We want a coloured stripe, 12 mm high and set back 3 mm, under the roof of a bench instrument. It runs round three sides: 234 mm along each end wall from the left side, where the roof ends, and across the full 595 mm left side. The outline's corner radii are 9 mm at the rear and 165 mm at the front. The roof is a painted ABS shell; its inner face lies 2.7 mm inside the outline at its lower edge and 2.96 mm at 10 mm higher. The panels below stop 12.5 mm under the roof's edge. Inside, a ceiling plate's edge lies 6.5 mm from the outline. At the front, a door pivot's plate lies under the stripe, from 181 to 232 mm from the left side, with its top 12 mm under the roof's edge. The stripe lifts off with the roof, carries no load and is cleaned with mild detergent. 150 sets of one are needed each year.

The colour should not wear off, so the stripe is solid orange acrylic rather than paint. A moulded ring about 600 mm long would need a costly tool; a laser-cut strip bent hot over a simple form needs none.

The strip is 3 mm thick. Its outer face lies 3 mm inside the outline and its inner face at 6 mm, which clears the ceiling's edge by 0.5 mm. Cast sheet of this size may be 0.7 mm too thick, and would then foul the ceiling by 0.2 mm, so each sheet is measured and none over 3.3 mm is used. It is 22 mm high: 12 mm show, and 10 mm reach up inside the roof for the bond. There the gap to the drafted ABS runs from 0.3 mm down to about 0.04 mm, enough for a thin adhesive.

Two neighbours reach up to the stripe's lower edge: the door pivot's plate at the front, and at the rear an upright frame plate, from 13 to 21 mm from the left side. A straight edge would touch both, with no gap, and could hold the roof up. So 0.5 mm is cut off the lower edge over the last 56 mm of the front leg, and on the rear leg from 10 to 24 mm from the left side. In these two places the stripe shows 11.5 mm, 0.5 mm less than the brief asks. The cuts' inner corners are rounded by 1 mm, as sharp ones could start cracks.

The bends follow the outline, with outside radii of 6 mm at the rear and 162 mm at the front. Both legs end flush with the roof, so the strip does not stick out at the seam. It has no holes, which would start cracks in acrylic.

The part in CadQuery (millimetres):

```python
"""Roof trim.

x runs from the instrument's rear to its front, y from its left side, and z up from the bench; the roof's lower edge is at z = 630.
"""

import cadquery as cq

DEPTH = 595
HEIGHT = 660
CORNER_R = 165
EDGE_R = 9
SHEET = 3
SEAM = 235  # middle of the gap at the roof's open end; roof and strip end 1 short of it
BAND = 30
TRIM_LAP = 10
STRIPE_TOP = 618
RELIEF = 0.5  # gap over the frame plate and the door pivot's plate, whose tops lie at the stripe's lower edge
RELIEVED = [(0, 10, 24), (DEPTH - 10, 178, SEAM + 1)]  # rear and front leg: x, and y from and to

trim = (
    cq.Workplane("XY", origin=(0, 0, STRIPE_TOP))
    .moveTo(SHEET, SEAM - 1)
    .lineTo(SHEET, EDGE_R)
    .tangentArcPoint((EDGE_R, SHEET), relative=False)
    .lineTo(DEPTH - CORNER_R, SHEET)
    .tangentArcPoint((DEPTH - SHEET, CORNER_R), relative=False)
    .lineTo(DEPTH - SHEET, SEAM - 1)
    .lineTo(DEPTH - 2 * SHEET, SEAM - 1)
    .lineTo(DEPTH - 2 * SHEET, CORNER_R)
    .tangentArcPoint((DEPTH - CORNER_R, 2 * SHEET), relative=False)
    .lineTo(EDGE_R, 2 * SHEET)
    .tangentArcPoint((2 * SHEET, EDGE_R), relative=False)
    .lineTo(2 * SHEET, SEAM - 1)
    .close()
    .extrude(HEIGHT - BAND + TRIM_LAP - STRIPE_TOP)
)

for x, y0, y1 in RELIEVED:
    relief = (
        cq.Workplane("XY", origin=(x, y0, STRIPE_TOP - 1))
        .box(10, y1 - y0, 1 + RELIEF, centered=False)
        .edges("|X and >Z")
        .fillet(1)
    )
    trim = trim.cut(relief)

result = trim
```
